Inside a radar boom, a long tray of circuit boards is held by four of these supports, 8,000 a year. Datum: the boom's axis.

- Boom: 50 mm bore. The supports slide in with the tray from one end.
- Tray: 41 mm wide and 2 mm thick, its top 6 mm below the axis. It passes through or rests on the support.
- Two of the four sit under the boom's struts. There, leads come down from above, and 2.9 mm tapping screws enter level from both sides through the boom's wall.
- The other two sit at the ends. A fixed collar at the far end has a 3.2 mm hole, 5 mm deep, 20 mm to one side of the axis, to keep the tray level.
- All four should be one part.
- Tray and boards weigh 0.25 kg; a hard landing loads them with 7 g.

One part has to serve two places, so it carries the features of both. The landing puts only 0.25 × 70 = 17.5 N on four supports, so ABS is strong enough. It moulds with a straight draw and glues to the tray; only the screw holes lie across the draw, and are drilled afterwards. The ribs for the screws are three times as thick as the walls, so they will sink and may hold small voids. The sink marks are out of sight in the boom and do no harm. A void, though, would lie in the middle of a rib, just where the screw cuts its thread. So the mould must be gated at both ribs and hold its pressure until they have set, and the first mouldings must be sawn through there to see that they are sound.

The body is a disc of 24.6 mm radius, which slides in the 50 mm bore with 0.4 mm to spare all round. Its length of 12 mm gives the tray a ledge to be glued to and the screws material on both sides. Alone it could still tip by over 4° in the bore, but the long tray keeps it square on the way in. Web and rim are 2 mm thick.

An opening 28 mm wide runs out through the top, which makes it a U. Leads can drop in from a strut and pass along the boom. On each side remains a ledge 8 mm below the axis, where the tray rests, with a slot for the tray in the web.

A rib 6.2 mm high on either side gives the tapping screws their length of thread in 2.3 mm holes. A tapered 3 mm peg, 4 mm long, stands on one rib and finds the collar's hole.

The model, in CadQuery:

```python
"""Cradle. Centres the tray in the boom and takes the tapping screws that come through the boom's wall; z along the boom, y up."""

import cadquery as cq

PILOT_29 = 2.3
BOOM_D = 54
TRAY_W = 41
TRAY_T = 2
TRAY_TOP = -6
CRADLE_R, CRADLE_T, CRADLE_WALL = 24.6, 12, 2
ROLL_PEG_R, ROLL_PEG_D, ROLL_PEG_L = 20, 3, 4  # the peg that enters the end collar's hole and keeps the tray level

drilled = True

back, ledge = cq.Workplane("XY", origin=(0, 0, -CRADLE_T / 2)), TRAY_TOP - TRAY_T
opening = cq.Sketch().rect(28, 60).vertices().fillet(6).moved(cq.Location((0, 12, 0)))
peg = cq.Solid.makeCone(ROLL_PEG_D / 2, ROLL_PEG_D / 4, ROLL_PEG_L, pnt=cq.Vector(-ROLL_PEG_R, 0, CRADLE_T / 2))

cradle = (
    back.circle(CRADLE_R)
    .extrude(CRADLE_T, taper=0.6)
    .cut(back.workplane(offset=CRADLE_WALL).circle(CRADLE_R - CRADLE_WALL).extrude(CRADLE_T, taper=-0.6))
    .union(back.rect(2 * CRADLE_R - 2, 6.2).extrude(CRADLE_T, taper=0.6))  # rib for the screws
    .union(
        back.center(0, ledge - CRADLE_WALL / 2)
        .rect(2 * CRADLE_R - 4.6, CRADLE_WALL)
        .extrude(CRADLE_T, taper=0.6)
    )  # ledge for the tray
    .cut(back.placeSketch(opening).extrude(CRADLE_T, taper=-0.6))
    .union(cq.Workplane(obj=peg))
    .cut(
        back.center(0, ledge).box(
            TRAY_W + 0.4, TRAY_T + 0.2, CRADLE_WALL, centered=(True, False, False), combine=False
        )
    )
)
if drilled:
    cradle = cradle.cut(cq.Workplane("YZ").circle(PILOT_29 / 2).extrude(BOOM_D / 2, both=True))

result = cradle
```
